Sealed tubes on an underwater robot hold a camera or a small battery. Something must keep that unit away from the end cap, so its plug isn't crushed.

- Tube bore: 42 mm.
- End cap: presents a flat ring, with a recess of 34 mm diameter inside it that should stay open.
- Unit: carries a sponge ring, 40 outside and 30 inside, which is squeezed to 2 mm and bears on this part.
- Plugs stick out of the unit by up to 12 mm, at most 16 across their corners. The lead behind them needs some slack as well.
- Load: a unit of up to 0.31 kg, with jolts of 5 g along the tube.
- It goes in and out by hand with the cap, and must not short a bare contact.
- Dry air. Six a year.

A plain tube does this job. It is 16 mm long, which with the squeezed sponge gives 18 mm behind the unit: 12 for the longest plug and 6 for the lead to turn aside.

The bore is 34, the same as the cap's recess, so the recess stays open and the slack can lie round the plug. The outside is 41.6, 0.2 a side under the tube's bore, so it slides in by hand but can't tilt. That leaves a wall of 3.8, and inside its chamfer the sponge ring bears on 2.5 mm of it.

At 5 g the heaviest unit pushes with 15 N on about 290 mm², which is nothing, so the material is chosen for insulation and easy turning. PVC rod is turned, bored and parted off. All four edges have 0.5 mm chamfers, to spare the leads and ease it in. It has no fastening: the cap traps it.

The part in CadQuery (millimetres):

```python
"""Spacer sleeve."""

import cadquery as cq

CAN_BORE_R = 21
SLEEVE_L, SLEEVE_BORE_R = 16, 17  # a sleeve behind each camera and the logic battery keeps room for its plug and the slack of its lead

outside = CAN_BORE_R - 0.2
sleeve = (
    cq.Workplane("XY")
    .circle(outside)
    .circle(SLEEVE_BORE_R)
    .extrude(SLEEVE_L)
    .edges("%CIRCLE")
    .chamfer(0.5)
)

result = sleeve
```
